This part carries a 400 W servo motor on its gearbox and holds the shaft's front bearing. Datum is the mounting face; sizes run rearward.

- Gearbox: bore for a 50 h7 pilot 3 mm high, four M5 on a 70 mm circle, 60 mm square. The 8.5 mm screw heads go in from behind.
- Bearing: 35 x 11 mm, front face at 0, held both ways. Loads: 271 N radial, 108 N forward, 28 N rearward. A 17.8 mm press sleeve must reach its inner ring from the front.
- Housing: starts at 12, bore 55 mm, 60 mm square with fluted corners. Four M3 screws at (±26.5, ±16.5) reach 5.5 mm past the joint.
- Live end turns: radius 17.7 to 25.1, their front sloping from 18.3 at the inside to 16.5 near the outside. Keep metal 2.5 mm away.

Peak torque is 3.82 N m. We need 30,000 a year.

Bearing seat, pilot and housing spigot must share one axis, but everything between them can stay as cast. At 30,000 a year that means a die casting in A380, turned at fits and faces.

The bearing seat is 35.01 mm. In front of it a shoulder takes the forward load, with an 18 mm opening for the press sleeve. Behind it a groove of 37 x 1.6 mm takes a standard circlip for the rearward load. The hub round the seat ends at 15 mm, just over 2.5 mm from the sloping end turns.

Between hub and spigot a cored ring pocket leaves a 5.5 mm web behind the pilot's face, and six ribs about 2 mm thick tie hub to rim.

The flange is 6 mm thick. Behind it the neck is fluted like the housing, and 9 mm spot faces cut its root fillet away under the M5 heads. The M3 holes are blind, tapped 6.5 mm deep.

CAD program (FreeCAD, mm):

```python
"""Front shield.

The mounting face lies at z = 0 and Z points forward, to the gearbox, so the brief's rearward sizes are negative here.
"""

import math
import FreeCAD as App
import Part
from FreeCAD import Vector

FRAME = 60
FLUTE_DEPTH = 10.5
FLUTE_R = 6.5
LOBE_R = 2.5
TIE_X, TIE_Y = 26.5, 16.5
TIE_HOLES = [(i * TIE_X, j * TIE_Y) for i, j in ((1, 1), (-1, 1), (-1, -1), (1, -1))]
DRAFT = 1
CORE_DRAFT = 2.5
CAST_STOCK = 0.5
CAST_FILLET, RIB_FILLET = 1, 0.6
LEAD_IN = 0.4
SPIGOT_L, SPIGOT_PLAY = 2.5, 0.03
SEAT_PLAY = 0.01
PITCH = {2: 0.4, 2.5: 0.45, 3: 0.5, 4: 0.7, 12: 1.5}
FLANGE_T = 6
FLANGE_CORNER_D, FLANGE_CORNER_R = 79, 3
FRONT_L = 12
NECK_FILLET = 1.5
PILOT_D, PILOT_H = 50, 3
BOLT_CIRCLE, MOUNT_HOLE = 70, 5.5
SPOT_FACE_D = 9  # for the head of an ISO 4762 M5
COLLAR_D, COLLAR_H = 26, 0.5
SHAFT_OPENING = 18
FRONT_BEARING = (15, 35, 11)  # 6202: bore, outside, width
FRONT_RELIEF_D, FRONT_RELIEF_H = 29, 0.7
FRONT_HUB_D, FRONT_HUB_L = 40.6, 15
FRONT_POCKET_D, FRONT_WEB = 52, 2.5
FRONT_RIBS, RIB_T, RIB_END = 6, 2, 9
TIE_TAP_DEPTH, TIE_DRILL_DEPTH = 6.5, 8.5
CLIP_GROOVE_D, CLIP_GROOVE_W = 37, 1.6  # DIN 472 35 x 1.5
HOUSING_FRONT_BORE = 55
ORIGIN, X_AXIS, Z_AXIS = Vector(0, 0, 0), Vector(1, 0, 0), Vector(0, 0, 1)


def tan(degrees):
    return math.tan(math.radians(degrees))


def half_section(*points):
    """A section of (radius, z) points, to be revolved about Z."""
    corners = [Vector(r, 0, z) for r, z in points]
    return Part.Face(Part.makePolygon(corners + corners[:1]))


def blind_hole(d, depth, drilled, drill_d):
    """A tapped hole from z = 0 downward, with the tap drill's run-on and its 140 degree point."""
    section = half_section((0, 0), (d / 2, 0), (d / 2, -depth), (drill_d / 2, -depth), (drill_d / 2, -drilled), (0, -drilled - drill_d / 2 * tan(20)))
    return section.revolve(ORIGIN, Z_AXIS, 360)


def tapped(d, depth, drilled):
    return blind_hole(d, depth, drilled, d - PITCH[d])


def edges_at(part, z):
    return [e for e in part.Edges if abs(e.BoundBox.ZMin - z) < 1e-3 and abs(e.BoundBox.ZMax - z) < 1e-3]


def arc_points(x, y, r, start, end):
    """Start, middle and end of an arc about (x, y), with its angles in degrees."""
    angles = [math.radians(a) for a in (start, (start + end) / 2, end)]
    return [Vector(x + r * math.cos(a), y + r * math.sin(a), 0) for a in angles]


def four_corners(*corner):
    """A closed outline with the arcs of one corner repeated at all four, joined by straight lines."""
    turns = [App.Rotation(Z_AXIS, 90 * i) for i in range(4)]
    arcs = [[turn.multVec(p) for p in arc] for turn in turns for arc in corner]
    edges = []
    for arc, following in zip(arcs, arcs[1:] + arcs[:1]):
        edges.append(Part.Arc(*arc).toShape())
        if arc[2].distanceToPoint(following[0]) > 1e-6:
            edges.append(Part.makeLine(arc[2], following[0]))
    return Part.Wire(edges)


def fluted_outline(side=FRAME, inset=0):
    lobe_x, lobe_y = side / 2 - LOBE_R, FRAME / 2 - FLUTE_DEPTH - LOBE_R
    flute = FRAME / 2 - FLUTE_DEPTH + FLUTE_R
    return four_corners(
        arc_points(lobe_x, lobe_y, LOBE_R - inset, 0, 90),
        arc_points(flute, flute, FLUTE_R + inset, 270, 180),
        arc_points(lobe_y, lobe_x, LOBE_R - inset, 0, 90),
    )


def flange_outline(inset=0):
    """The square flange with its corners turned to a circle and rounded."""
    x, reach = FRAME / 2 - FLANGE_CORNER_R, FLANGE_CORNER_D / 2 - FLANGE_CORNER_R
    y = math.sqrt(reach ** 2 - x ** 2)
    angle = math.degrees(math.atan2(y, x))
    return four_corners(
        arc_points(x, y, FLANGE_CORNER_R - inset, 0, angle),
        arc_points(0, 0, FLANGE_CORNER_D / 2 - inset, angle, 90 - angle),
        arc_points(y, x, FLANGE_CORNER_R - inset, 90 - angle, 90),
    )


def ring_pocket(inner_d, outer_d, top, floor):
    """A cored ring of those sizes at its mouth, with draft and a rounded floor."""
    lean = abs(top - floor) * tan(CORE_DRAFT)
    section = half_section((inner_d / 2, top), (outer_d / 2, top), (outer_d / 2 - lean, floor), (inner_d / 2 + lean, floor))
    pocket = section.revolve(ORIGIN, Z_AXIS, 360)
    return pocket.makeFillet(CAST_FILLET, edges_at(pocket, floor))


def ribbed_pocket():
    """The pocket around the hub, with its ribs left standing and rounded into the walls."""
    length = (FRONT_POCKET_D - FRONT_HUB_D) / 2 + 4
    start = (FRONT_HUB_D + FRONT_POCKET_D) / 4 - length / 2
    root = (RIB_T + 0.5) / 2
    tip = root - (RIB_END - 1) * tan(CORE_DRAFT)
    corners = [Vector(start, y, z) for y, z in ((-root, -1), (root, -1), (tip, -RIB_END), (-tip, -RIB_END))]
    rib = Part.Face(Part.makePolygon(corners + corners[:1])).extrude(Vector(length, 0, 0))
    rib = rib.makeFillet(RIB_FILLET, [e for e in edges_at(rib, -RIB_END) if e.Length > 2 * RIB_T])
    ribs = [rib.rotated(ORIGIN, Z_AXIS, 30 + i * 360 / FRONT_RIBS) for i in range(FRONT_RIBS)]

    ring = ring_pocket(FRONT_HUB_D, FRONT_POCKET_D, -FRONT_HUB_L, -FRONT_WEB)
    pocket = ring
    for rib in ribs:
        pocket = pocket.cut(rib)

    # the edges where the ribs meet the walls and floor of the ring
    ring_faces = Part.makeCompound(ring.Faces)
    rib_faces = Part.makeCompound([f for rib in ribs for f in rib.Faces])
    meeting = []
    for e in pocket.Edges:
        middle = Part.Vertex(e.valueAt((e.FirstParameter + e.LastParameter) / 2))
        if ring_faces.distToShape(middle)[0] < 1e-3 and rib_faces.distToShape(middle)[0] < 1e-3:
            meeting.append(e)
    return pocket.makeFillet(RIB_FILLET, meeting)


def front_shield_casting():
    """The die casting, parted at the mounting face, with its machining stock."""
    joint, spigot_end = -FRONT_L - CAST_STOCK, -FRONT_L - SPIGOT_L
    pilot_r, spigot_r, seat_r = PILOT_D / 2 + CAST_STOCK, HOUSING_FRONT_BORE / 2 + CAST_STOCK, FRONT_BEARING[1] / 2
    face = PILOT_H + COLLAR_H + CAST_STOCK / 2
    parting = Vector(0, 0, CAST_STOCK)

    plate = Part.makeBox(2 * FRAME, 2 * FRAME, FLANGE_T + CAST_STOCK, Vector(-FRAME, -FRAME, -FLANGE_T))
    body_l = CAST_STOCK - joint
    body = Part.makeLoft([
        fluted_outline(FRAME + 0.1).translated(parting),
        fluted_outline(FRAME + 0.1, body_l * tan(DRAFT)).translated(Vector(0, 0, joint)),
    ], True, True)
    casting = plate.fuse(body).removeSplitter()
    casting = casting.makeFillet(NECK_FILLET, [e for e in edges_at(casting, -FLANGE_T) if e.Length < FRAME])

    flange = Part.makeLoft([
        flange_outline().translated(parting),
        flange_outline(FRONT_HUB_L * tan(DRAFT)).translated(Vector(0, 0, CAST_STOCK - FRONT_HUB_L)),
    ], True, True)
    casting = casting.common(flange).removeSplitter()

    core = half_section((0, face), (pilot_r - 0.2, face), (pilot_r, CAST_STOCK), (pilot_r, joint), (spigot_r, joint), (spigot_r - 0.1, spigot_end), (0, spigot_end))
    casting = casting.fuse(core.revolve(ORIGIN, Z_AXIS, 360)).removeSplitter()
    casting = casting.cut(ribbed_pocket())

    hub_end = FRONT_HUB_L + spigot_end
    hub = Part.makeCone(FRONT_HUB_D / 2, FRONT_HUB_D / 2 + hub_end * tan(CORE_DRAFT), hub_end, Vector(0, 0, -FRONT_HUB_L))
    casting = casting.fuse(hub).removeSplitter()

    opening_r = SHAFT_OPENING / 2 - CAST_STOCK
    bore = half_section((0, face), (opening_r - 0.2, face), (opening_r, -0.3), (seat_r - 1.4, -0.3), (seat_r - 0.8, -0.9), (seat_r - 0.25, -FRONT_HUB_L), (0, -FRONT_HUB_L))
    return casting.cut(bore.revolve(ORIGIN, Z_AXIS, 360))


_, outside, width = FRONT_BEARING
seat_r, spigot_r, far = (outside + SEAT_PLAY) / 2, (HOUSING_FRONT_BORE - SPIGOT_PLAY) / 2, FRAME
top, spigot_end, clip = PILOT_H + COLLAR_H, -FRONT_L - SPIGOT_L, -width - CLIP_GROOVE_W + 0.05
shield = front_shield_casting()

# mounting face, pilot and collar
section = half_section((0, top), (COLLAR_D / 2 - COLLAR_H, top), (COLLAR_D / 2, PILOT_H), (PILOT_D / 2 - LEAD_IN, PILOT_H), (PILOT_D / 2, PILOT_H - LEAD_IN), (PILOT_D / 2, 0), (far, 0), (far, top + 1), (0, top + 1))
shield = shield.cut(section.revolve(ORIGIN, Z_AXIS, 360))

# joint face and spigot
section = half_section((far, -FRONT_L), (spigot_r, -FRONT_L), (spigot_r, spigot_end + LEAD_IN), (spigot_r - LEAD_IN, spigot_end), (far, spigot_end))
shield = shield.cut(section.revolve(ORIGIN, Z_AXIS, 360))

# bearing seat, with its relief and circlip groove
section = half_section((0, top), (SHAFT_OPENING / 2, top), (SHAFT_OPENING / 2, FRONT_RELIEF_H), (FRONT_RELIEF_D / 2, FRONT_RELIEF_H), (FRONT_RELIEF_D / 2, 0), (seat_r, 0),
                       (seat_r, clip + CLIP_GROOVE_W), (CLIP_GROOVE_D / 2, clip + CLIP_GROOVE_W), (CLIP_GROOVE_D / 2, clip), (seat_r, clip),
                       (seat_r, LEAD_IN - FRONT_HUB_L), (seat_r + LEAD_IN, -FRONT_HUB_L), (0, -FRONT_HUB_L))
shield = shield.cut(section.revolve(ORIGIN, Z_AXIS, 360))

for i in range(4):
    angle = math.radians(45 + 90 * i)
    x, y = BOLT_CIRCLE / 2 * math.cos(angle), BOLT_CIRCLE / 2 * math.sin(angle)
    bottom = Vector(x, y, -FLANGE_T - NECK_FILLET)
    shield = shield.cut(Part.makeCylinder(MOUNT_HOLE / 2, FLANGE_T + NECK_FILLET, bottom))
    shield = shield.cut(Part.makeCylinder(SPOT_FACE_D / 2, NECK_FILLET, bottom))

tie_hole = tapped(3, TIE_TAP_DEPTH, TIE_DRILL_DEPTH).rotated(ORIGIN, X_AXIS, 180)
for x, y in TIE_HOLES:
    shield = shield.cut(tie_hole.translated(Vector(x, y, -FRONT_L)))

result = shield.removeSplitter()
Part.show(result)
```
